Holds a 2.7 kg battery down in its tray; a thumb frees it. Datum: the tray's rear face (y 0, positive away from the pack) and the tray's underside (height 0).
- Fixing: two M3 studs at x ±8, height 46.
- Pack: a lug 12 mm wide in the middle, flat on top at height 114, reaching to y 3 and sloping away below. The pack's top is at 122.
- Cover opening: its edge is at y 7, height 126. A soft seal on it ends at 133, and the closed lid leaves room up to 139.
- The pack must snap in by itself and stay in under a 100 N upward jolt.
- Release with one thumb, in gloves.
- 2,500 a year.

One leaf of hard spring steel does everything: 0.5 mm thick, 30 wide, standing up from the studs. The lug's slope pushes it back, and a 16 × 14 mm window snaps over the lug with 0.5 mm of play above. A jolt then pulls the leaf straight instead of bending it: 100 N on the two 7 mm strips beside the window is 14 N/mm².

The leaf passes the cover's edge with 6.5 mm to spare. The lug is free when the tip has moved about 5 mm. Over the 89 mm above the nuts that takes 3 × 190,000 × 0.31 × 5 / 89³ = 1.3 N, easy for a thumb.

The top rises to 138, 16 mm over the pack and 5 over the seal, where a glove finds it. It curls away from the thumb, so its end edge does not meet the hand. Square top corners and raw 0.5 mm sides could still cut a hand that reaches for the pack. So the two corners are rounded to 3 mm, the most that the flat beyond the last bend takes, and all edges are deburred: the flat blanks are tumbled until no edge is sharp, then bent.

CAD program (build123d, mm):

```python
"""Battery latch. A leaf on the tray's back (y = 0). Its window snaps over the pack's lug, so the pack pulls it straight. Its tab rises through the cover's opening, 16 over the pack,
with its edge curled away from the thumb and its corners round. The flat blank is tumbled before it is bent, so that no edge is sharp."""

from build123d import *

SIDES = (1, -1)  # right, left
CLEAR = {3: 3.4, 4: 4.5, 5: 5.5, 6: 6.6, 8: 8.4}  # clearance holes by thread
TRAY_T = 2
PACK_LUG_W = 12
PACK_LUG_Z = 112
LATCH_W = 30
LATCH_T = 0.5
LATCH_Z = 46
LATCH_KNEE = 132
LATCH_TAB = [(2.5, 4.5), (6, 6)]
LATCH_PLAY = 0.5
LATCH_CORNER = 3  # radius of the tab's top corners; the flat beyond the last bend is 3.04 long
LATCH_SPOTS = [(s * 8, LATCH_Z) for s in SIDES]


def shifted(spots, x, y):
    return [(x + a, y + b) for a, b in spots]


def strip(points, thickness, plane, radius=None):
    """The section of bent sheet along its middle line; the inside radius is one thickness unless given."""
    with BuildSketch(plane) as sketch:
        with BuildLine():
            FilletPolyline(*points, radius=(radius or thickness) + thickness / 2)
        trace(line_width=thickness)
    return sketch.sketch


middle, top = LATCH_T / 2, TRAY_T + PACK_LUG_Z + LATCH_PLAY
run = [(middle, LATCH_Z - 6), (middle, LATCH_KNEE), *shifted(LATCH_TAB, middle, LATCH_KNEE)]
with BuildPart() as latch:
    extrude(strip(run, LATCH_T, Plane.YZ, 4 * LATCH_T), amount=LATCH_W / 2, both=True)
    with BuildSketch(Plane.XZ):
        with Locations((0, top)):
            RectangleRounded(PACK_LUG_W + 4, 14, 1, align=(Align.CENTER, Align.MAX))
        with Locations(*LATCH_SPOTS):
            Circle(CLEAR[3] / 2)
    extrude(amount=-LATCH_T, mode=Mode.SUBTRACT)
    fillet(latch.edges().group_by(Axis.Y)[-2], LATCH_CORNER)  # the two short edges of the tab's end face

result = latch.part
```
